- 5,000 a year are needed, as a wear part for rented robots that handle oily sheets and glass at 5 to 40 °C.
- The part grips the work by 0.6 bar of vacuum, with a lip of 110 mm, and hangs on a fixed metal stem.
- All heights run down from the holder's flat face. The stem is 31 mm in diameter, with one 36.5 mm barb: square back at 13.4 mm, 30 degree lead-in below it, end of the metal at 20 mm.
- The free lip may lie up to 55 mm down.
- Fitting is by hand, without glue.
- Pull along the axis: 148 N in steady lifting, 198 N in an abrupt start.
- It must give 15 mm in height and tilt 10 degrees.
- Metal must not reach the work, and air must still pass at full stroke.

Holding on to a smooth stem with one barb is the main problem here. The bore is 28 mm, so the stem stretches it by 11% and seals. A groove 3 mm deep takes the barb, with its upper flank 10.4 mm below the cup's top; that leaves 3 mm of overtravel towards the holder, so that the barb can snap in. It lies level with the thick root of the neck, where a pull does not flare the bore. The groove above it is only 0.8 mm deep, to keep the rubber over the barb stiff. A cone opens the mouth to 35 mm and leads stem and barb in.

The cup is one compression moulding in nitrile, for the oil, at 70 Shore A. Its 2.8 mm wall can stretch 43% at the throat to leave the mould's core.

A single fold and the lip give 22.5 mm of stroke. Four notched lugs then stop it, with the metal still 5.5 mm off the work (2.5 mm, less the lugs' squeeze, if a hard landing uses up the overtravel) and the air path open.

The model, in build123d:

```python
"""Blue cup. Heights run up from the plane on which the free lip stands; with the barb seated, the holder's face is at 48."""

from math import atan2, cos, hypot, radians, sqrt, tan
from types import SimpleNamespace
from build123d import *

BLUE = SimpleNamespace(
    border_z=4, throat_r=21.5, flat_r=26, port_r=14, lug_r=17.5, lug_root_r=21,
    crown=0.2, waist_r=24.5, waist_z=13.2, crest_r=37, neck_r=21, neck_z=35.5, height=45,
)
WALL = 2.8
LIP_R, RIM_PARTING_Z = 55, 2.3
EDGE_R = 54.4
BORDER_R = 54
BACK_R = 50.5  # from here to the waist the back is domed
WAIST_FILLET = 1
CREST_Z, CREST_FILLET = 25, 2
FOLD_FILLET = 3  # leaves a bead in the crest, which holds it round and springs the fold open
FLARE_R, FLARE_FILLET = 27, 6  # from here inward the upper cone thickens, so that it doesn't snap through
THROAT_FILLET = 1  # from here one ramp runs up to the fold, and rides off the core
NECK_FILLET = 1
SMALL_FILLET = 0.5
BORE_END_Z = 40.5
MOUTH_R = 17.5  # the mouth takes the stem and the barb's 30 degree lead-in
GRIP_GROOVE_Z, GRIP_GROOVE_PITCH = 33.5, 4
GRIP_GROOVE_WIDTH = 2.2
GRIP_GROOVE_DEPTH = 3  # level with the neck's root, where a pull doesn't flare the bore
OUTER_GROOVE_DEPTH = 0.8  # shallow, so that the shoulder over the barb stays stiff
LUGS = 4
LUG_Z, LUG_ROOT_Z, LUG_FILLET = 22.5, 30, 1
NOTCH_WIDTH, NOTCH_DEPTH = 3.3, 6.5
BAND_R, BAND_STEP = 49.3, 1.2
GUTTER_R = 49
PAD_TIP_R, PAD_CREASE_R = 47, 42
SECTORS = 16
GROOVE_DEPTH = 1.1  # a little shallow, so that the thin lip keeps 1.7 over the grooves
RADIAL_WIDTH = 1.9
RING_R, RING_WIDTH, RING_DRAFT = 36, 1.4, 20
SLANT_R, SLANT_OVERRUN, SLANT_WIDTH = 35.5, 0.2, 1.1
ROOT_FILLET = 0.4  # where the grooves run into the throat
SECTOR = 360 / SECTORS


def lip_z(cup, r, depth):
    """Height of the lip at that depth under its domed back; round the throat it is flat."""
    waist, back = Vector(cup.waist_r, cup.waist_z), Vector(BACK_R, cup.border_z)
    radius = (back - waist).length ** 2 / (8 * cup.crown) + cup.crown / 2
    centre = (waist + back) / 2 + (back - waist).normalized().rotate(Axis.Z, -90) * (radius - cup.crown)
    return centre.Y + sqrt((radius - depth) ** 2 - (max(r, cup.flat_r) - centre.X) ** 2)


def land(cup, r):
    """A point on the tread's lands."""
    return r, lip_z(cup, r, WALL)


def floor(cup, r):
    """A point on the floor of the grooves and the gutter."""
    return r, lip_z(cup, r, WALL - GROOVE_DEPTH)


def bellows_inside(cup):
    """Corners of the bellows' inside, one wall behind the cones: flare, fold and top of the throat."""
    upper = atan2(cup.neck_z - CREST_Z, cup.crest_r - cup.neck_r)
    lower = atan2(CREST_Z - cup.waist_z, cup.crest_r - cup.waist_r)
    roof_z, funnel_z = CREST_Z - WALL / cos(upper), CREST_Z + WALL / cos(lower)  # both at the crest's radius
    fold_in = (funnel_z - roof_z) / (tan(upper) + tan(lower))
    return (
        (FLARE_R, roof_z + (cup.crest_r - FLARE_R) * tan(upper)),
        (cup.crest_r - fold_in, roof_z + fold_in * tan(upper)),
        (cup.throat_r, funnel_z - (cup.crest_r - cup.throat_r) * tan(lower)),
    )


def cup_section(cup):
    """Half section of lip, bellows, neck and lug ring, down to the floor of the tread's grooves."""
    waist, crest = (cup.waist_r, cup.waist_z), (cup.crest_r, CREST_Z)
    neck_root, neck_top, lug_root = (cup.neck_r, cup.neck_z), (cup.neck_r, cup.height), (cup.lug_root_r, LUG_ROOT_Z)
    flare, fold, throat = bellows_inside(cup)
    gutter, border, back = floor(cup, GUTTER_R), (BORDER_R, cup.border_z), (BACK_R, cup.border_z)
    with BuildSketch(Plane.XZ) as section:
        with BuildLine():
            Polyline(
                waist, crest, neck_root, neck_top, (cup.port_r, cup.height), (cup.port_r, LUG_Z), (cup.lug_r, LUG_Z),
                lug_root, flare, fold, throat, floor(cup, cup.throat_r), floor(cup, cup.flat_r),
            )
            ThreePointArc(floor(cup, cup.flat_r), floor(cup, RING_R), gutter)
            Polyline(gutter, (BAND_R, gutter[1] - BAND_STEP), (EDGE_R, 0), (LIP_R, RIM_PARTING_Z), border, back)
            SagittaArc(waist, back, cup.crown)
        make_face()
        for corner, radius in (
            (waist, WAIST_FILLET), (crest, CREST_FILLET), (neck_root, SMALL_FILLET), (neck_top, NECK_FILLET),
            (lug_root, LUG_FILLET), (flare, FLARE_FILLET), (fold, FOLD_FILLET), (throat, THROAT_FILLET),
            (gutter, SMALL_FILLET), (border, SMALL_FILLET),
        ):
            fillet(section.vertices().sort_by_distance(corner)[0], radius)
    return section.sketch


def tread_lands(cup):
    """The pads and lattice lands that stand between the radial, circular and crossing grooves."""
    roots = [(r, lip_z(cup, r, GROOVE_DEPTH)) for r in (PAD_TIP_R, PAD_CREASE_R, RING_R, cup.flat_r, cup.throat_r)]
    with BuildPart() as lands:
        with BuildSketch(Plane.XZ):
            with BuildLine():
                ThreePointArc(*[land(cup, r) for r in (cup.flat_r, RING_R, PAD_CREASE_R)])
                Polyline(land(cup, PAD_CREASE_R), floor(cup, PAD_TIP_R), *roots, land(cup, cup.throat_r), land(cup, cup.flat_r))
            make_face()
        revolve(axis=Axis.Z)
        # The circular groove's inner flank stands square to the lands, so that it leaves them no sharp edge.
        with BuildSketch(Plane.XZ):
            with Locations((RING_R + RING_WIDTH / 2, land(cup, RING_R)[1] + GROOVE_DEPTH / 2)):
                Trapezoid(RING_WIDTH + WALL * tan(radians(RING_DRAFT)), 2 * WALL, 90 - RING_DRAFT, 90, align=(Align.MAX, Align.CENTER))
        revolve(axis=Axis.Z, mode=Mode.SUBTRACT)
        with BuildSketch():
            with PolarLocations(RING_R, SECTORS):
                Rectangle(2 * (LIP_R - RING_R), RADIAL_WIDTH)
            for hand in (1, -1):
                outer, inner = Vector(SLANT_R, 0), Vector(cup.throat_r - SLANT_OVERRUN, 0).rotate(Axis.Z, hand * SECTOR)
                with PolarLocations(0, SECTORS):
                    SlotCenterPoint((outer + inner) / 2, outer, SLANT_WIDTH)
        extrude(amount=cup.waist_z, mode=Mode.SUBTRACT)
    return lands.part


def cup_body(cup):
    """Lip, tread, bellows, neck and lugs: all but the seat for the fitting."""
    section, lands = cup_section(cup), tread_lands(cup)
    floor_z = floor(cup, cup.throat_r)[1]
    with BuildPart() as body:
        revolve(section, axis=Axis.Z)
        add(lands)
        # Round roots on the innermost lands keep the stretched throat from tearing.
        roots = body.edges().filter_by(GeomType.LINE).filter_by(Plane.XY).filter_by_position(Axis.Z, floor_z - ROOT_FILLET, floor_z + ROOT_FILLET)
        fillet(roots.filter_by(lambda e: min(hypot(v.X, v.Y) for v in e.vertices()) < cup.throat_r + SLANT_WIDTH / 2), ROOT_FILLET)
        # The notches keep the port open when the lugs bear on the work.
        with BuildSketch(Plane.XY.offset(LUG_Z)):
            with PolarLocations(0, LUGS, start_angle=SECTOR / 2):
                Rectangle(cup.lug_root_r, NOTCH_WIDTH, align=(Align.MIN, Align.CENTER))
        extrude(amount=NOTCH_DEPTH, mode=Mode.SUBTRACT)
    return body.part


body = cup_body(BLUE)
with BuildPart() as cup:
    add(body)
    # The inner groove takes the fitting's barb, the outer one leaves two ribs on its stem, and a cone leads it in.
    with BuildSketch(Plane.XZ):
        with Locations((BLUE.port_r, GRIP_GROOVE_Z)):
            RectangleRounded(2 * GRIP_GROOVE_DEPTH, GRIP_GROOVE_WIDTH, SMALL_FILLET)
        with Locations((BLUE.port_r, GRIP_GROOVE_Z + GRIP_GROOVE_PITCH)):
            RectangleRounded(2 * OUTER_GROOVE_DEPTH, GRIP_GROOVE_WIDTH, SMALL_FILLET)
        Polygon((BLUE.port_r, BORE_END_Z), (MOUTH_R, BLUE.height), (BLUE.port_r, BLUE.height), align=None)
    revolve(axis=Axis.Z, mode=Mode.SUBTRACT)

result = cup.part
```
